Please design the pivot for a folding drone arm. Each hinge has two, one from each side, because motor leads pass between them.

Measure from the outer face of the fork's cheek. The cheek is aluminium, 5 mm thick, with a 4.00 mm hole. The swinging socket's cheek starts at 5.1 mm and ends at 7.5 mm, with a 3.00 mm hole that has a 0.3 mm lead-in on the outside. Nothing may reach past 7.5 mm, or it will chafe the leads. Outside the fork, the latch's knobs come within 6 mm of the pivot's axis.

The pivot stays fixed in the fork and the socket turns on it by hand, 90 degrees, outdoors. An upward knock on the arm loads each one with 460 N across its axis. Yearly need: 3,600.

Only 2.4 mm of socket cheek bears on this pin, so it is short and hard: 420 stainless, turned, hardened and ground.

The seat is 4.025 mm in diameter, a 0.025 mm press in the fork's hole, and 4.9 mm long, so it ends just inside the 5 mm cheek. A head of 5.5 x 1.5 mm stops the pin at the right depth when it is pressed in, and stays well inside the 6 mm left by the knobs.

The journal is 2.97 mm, which leaves 0.03 mm to turn in, and ends at 7.5 mm, flush with the socket's cheek. After the lead-ins, 1.8 mm of it bears fully: 460 / (2.97 x 1.8) = 86 MPa. The load acts 1.4 mm from the shoulder, so bending there is 460 x 1.4 / 2.57 = 250 MPa, low for hardened steel. Chamfers of 0.3 mm start both diameters in their holes.

CAD program (build123d, mm):

```python
"""Pivot pin."""

from build123d import *

LEAD_IN = 0.3
PIVOT_D = 3
PIVOT_SEAT_D, PIVOT_PRESS = 4, 0.025  # a short pin is pressed into each cheek, and the leads cross the axis between the two
FORK_W = 22
FORK_GAP = 12
PIN_PLAY = 0.03
PIVOT_HEAD_D, PIVOT_HEAD_H, PIVOT_SEAT_L = 5.5, 1.5, (FORK_W - FORK_GAP) / 2 - 0.1
FIN_GAP = 7
PIVOT_L = (FORK_W - FIN_GAP) / 2
BASE = (Align.CENTER, Align.CENTER, Align.MIN)
HANG = (Align.CENTER, Align.CENTER, Align.MAX)

with BuildPart() as pin:
    Cylinder(PIVOT_HEAD_D / 2, PIVOT_HEAD_H, align=HANG)
    chamfer(pin.edges().group_by(Axis.Z)[0], LEAD_IN)
    for d, length in ((PIVOT_SEAT_D + PIVOT_PRESS, PIVOT_SEAT_L), (PIVOT_D - PIN_PLAY, PIVOT_L)):
        Cylinder(d / 2, length, align=BASE)
        chamfer(pin.edges().group_by(Axis.Z)[-1], LEAD_IN)

result = pin.part
```
